This board is the floor of a miniature 1:12 sideboard's cupboard and joins everything above it to the legs; 3,000 are needed a year. Take the centre of its upper face as datum, x to the right and y to the rear. Above, it receives four posts at (±46, ±16) with spigots 2.9 mm across and 2.3 long; two sides 4 mm thick, outer faces at x = ±35, from y = -8 to 18; a 3 mm back with its rear face at y = 18; and two 0.8 mm hinge pins at (±31.5, -10.5). Sides and back enter by 1.5 mm, the pins by 3.5, and the doors stand on the face round the pins. Below, it takes four leg tenons, 4 mm square and 3 long, centred at (±41.5, ±14), and an apron's tongue, 70 x 1.5 x 1.5 mm, centred at y = -15.75. A foot may be pushed sideways with 10 N, 20 mm below the underside.

Joints enter from both faces, so they settle the thickness. I use a cherry board, 100 x 40 x 5 mm, grain lengthwise, routed in two set-ups. A leg's mortise (3.4 deep) and a post's socket (2.5) add up to more than 5 mm, so they sit side by side, with 0.76 mm of wood between them at the closest point. That is the thinnest place, to be tested with a pushed foot.

The housing for sides and back is one U, 1.5 mm deep, with 0.1 mm for glue on each face and the cutter's 0.8 mm radius in its corners. The pin holes are 0.85 mm and blind, and their floors set the pins' height. Sockets and pin holes are countersunk to lead the pieces in. A router cannot cut a square corner, so each mortise has 1 mm holes drilled at its corners. The apron's groove is 1.7 mm deep, leaving 0.2 beyond the tongue.

CAD program (CadQuery, mm):

```python
"""Base."""

import cadquery as cq

WIDTH, DEPTH, BOARD_T = 100, 40, 5
BOARD_CORNER = 0.6
EASE = 0.4  # chamfer on the boards' upper edges, the shelf's front and the doors' ends
FIT = 0.1  # room for glue
SAW_PLAY = 0.4  # room for the scatter of sawn lengths
CASE_W, SIDE_T = 70, 4
PANEL_T = 3  # the shelf; the apron and the plywood back are as thick
CASE_REAR = 18  # outer face of the back
HOUSING = 1.5  # depth of the housings and rebates, and height of the apron's tongue
HOUSING_R = 0.8  # what the cutter leaves in the housings' corners and at the root of the apron's tongue
DOOR_T = 4
HINGE_GAP = 0.5  # to the front edge of the side
HINGE_X, HINGE_Y = 31.5, -10.5
PIN_L = 6.5
PIN_IN_DOOR = 3
PIN_SEAT = 0.85  # blind holes, to whose floors the pins are glued: the lower in the base, the upper in the door
PIVOT_MOUTH = 2  # countersinks in the boards, which guide the pins in
POST_INSET = 4
SOCKET_D, SOCKET_MOUTH, SPIGOT_L = 3, 4, 2.3
END_PLAY = 0.2  # beyond spigots, stems and the apron's tongue
LEG_X, LEG_Y = 39.5, 12  # inner faces
TENON, TENON_L = 4, 3  # square, flush with the inner faces
RELIEF_D, RELIEF_PITCH = 1, 3.5  # drilled corners of a mortise
APRON_FRONT = -18
TONGUE_L, TONGUE_T = 70, 1.5  # along the rear of its top edge
CASE_FRONT = HINGE_Y + DOOR_T / 2 + HINGE_GAP
INSIDE_W = CASE_W - 2 * SIDE_T
PIVOT_DEPTH, MORTISE_DEPTH = PIN_L - PIN_IN_DOOR, TENON_L + SAW_PLAY
POST_X, POST_Y = WIDTH / 2 - POST_INSET, DEPTH / 2 - POST_INSET
CORNERS = [(-1, -1), (1, -1), (1, 1), (-1, 1)]
POSTS = [(i * POST_X, j * POST_Y) for i, j in CORNERS]
MORTISES = [(i * (LEG_X + TENON / 2), j * (LEG_Y + TENON / 2)) for i, j in CORNERS]
RELIEFS = [(x + i * RELIEF_PITCH / 2, y + j * RELIEF_PITCH / 2) for x, y in MORTISES for i, j in CORNERS]
PIVOTS = [(-HINGE_X, HINGE_Y), (HINGE_X, HINGE_Y)]


def housing():
    """The U in which the sides and the back stand."""
    outer, inner = CASE_W / 2 + FIT, INSIDE_W / 2 - FIT
    front, rear = CASE_FRONT - FIT, CASE_REAR + FIT
    back = CASE_REAR - PANEL_T - FIT
    return (
        cq.Sketch()
        .polygon(
            [
                (-outer, front),
                (-inner, front),
                (-inner, back),
                (inner, back),
                (inner, front),
                (outer, front),
                (outer, rear),
                (-outer, rear),
                (-outer, front),
            ]
        )
        .vertices("<Y or >Y")
        .fillet(HOUSING_R)
    )


def board(housing_depth, pin_hole):
    """Top or base, with the face that takes the joints upward."""
    return (
        cq.Workplane("XY")
        .rect(WIDTH, DEPTH)
        .extrude(-BOARD_T)
        .edges("|Z")
        .fillet(BOARD_CORNER)
        .cut(cq.Workplane("XY").placeSketch(housing()).extrude(-housing_depth))
        .pushPoints(POSTS)
        .cskHole(SOCKET_D, SOCKET_MOUTH, 90, SPIGOT_L + END_PLAY)
        .pushPoints(PIVOTS)
        .cskHole(pin_hole, PIVOT_MOUTH, 90, PIVOT_DEPTH)
    )


underside = cq.Workplane("XY", origin=(0, 0, -BOARD_T))
mortises = underside.pushPoints(MORTISES).rect(TENON + FIT, TENON + FIT).extrude(MORTISE_DEPTH)
reliefs = underside.pushPoints(RELIEFS).circle(RELIEF_D / 2).extrude(MORTISE_DEPTH)
apron_groove = (
    underside.center(0, APRON_FRONT + PANEL_T - TONGUE_T / 2)
    .slot2D(TONGUE_L + 2 * HOUSING_R + TONGUE_T + FIT, TONGUE_T + FIT)
    .extrude(HOUSING + END_PLAY)
)

base = (
    board(HOUSING, PIN_SEAT)
    .faces(">Z")
    .wires(cq.selectors.LengthNthSelector(-1))  # the board's outline
    .edges()
    .chamfer(EASE)
    .cut(mortises)
    .cut(reliefs)
    .cut(apron_groove)
)

result = base
```
